An angle sensor reads a small magnet on the end of a motor's hollow shaft. This part holds the magnet there.

- Shaft: non-magnetic stainless steel, 12 mm bore with a 0.3 mm chamfer, end face 14.4 mm across. Heights count from that face. The wall is thin and mustn't be swelled, as a bearing sits just below.
- Magnet: a disc of 6 × 2.5 mm, magnetised across its diameter. It must run true to the shaft, with its free face at height 1.4 mm.
- Fixed circuit board: underside at 1.9 mm.
- Three fixed screw heads stand from height 0.3 mm up; their inner edges lie 7.3 mm from the axis.
- The part must not disturb the magnet's field.
- It turns at up to 480 rpm and sees up to 86 °C.
- 3,000 a year are needed.

Magnetic steel round the magnet would draw off its field, so the carrier is aluminium. The magnet must run true, which is why pocket and plug are turned in one chucking.

The plug is 11.97 mm across and 2.5 mm long. Its 0.03 mm of play is filled with adhesive, since a press fit would swell the shaft. A collar of 13.4 mm rests on the shaft's end and sets the height, and it passes the screw heads with 0.6 mm to spare.

The pocket is 6.06 mm across and 2.5 mm deep, so the magnet lies flush with the top at 1.4 mm, 0.5 mm under the board. A 3 mm hole through the bottom lets air and spare adhesive escape when the magnet goes in.

The part in OpenSCAD (millimetres):

```openscad
// Magnet carrier, placed as in the motor: the shaft's end face, from which the brief counts heights, lies at z = 22.8.

$fn = 96;

lead_in = 0.3;  // chamfer of every seat and spigot
shaft_bore = 12;
shaft_top = 22.8;
board_t = 1;
board_top = 25.7;
board_z = board_top - board_t;
sensor_magnet_d = 6;
sensor_magnet_t = 2.5;
carrier_d = 13.4;
carrier_plug_d = shaft_bore - 0.03;  // bonded, so that it doesn't swell the thin shaft
carrier_z = shaft_top - 2.5;
carrier_top = board_z - 0.5;  // the magnet's face, 0.5 under the board
carrier_pocket_d = sensor_magnet_d + 0.06;
carrier_vent_d = 3;
// [diameter, z]
carrier_section = [
    [carrier_vent_d, carrier_z],
    [carrier_plug_d - 2 * lead_in, carrier_z],
    [carrier_plug_d, carrier_z + lead_in],
    [carrier_plug_d, shaft_top],
    [carrier_d, shaft_top],
    [carrier_d, carrier_top - lead_in],
    [carrier_d - 2 * lead_in, carrier_top],
    [carrier_pocket_d + 2 * lead_in, carrier_top],
    [carrier_pocket_d, carrier_top - lead_in],
    [carrier_pocket_d, carrier_top - sensor_magnet_t],
    [carrier_vent_d, carrier_top - sensor_magnet_t]
];

module half_section(points) {
    polygon([for (p = points) [p[0] / 2, p[1]]]);
}

module carrier() {
    rotate_extrude() half_section(carrier_section);
}

carrier();
```
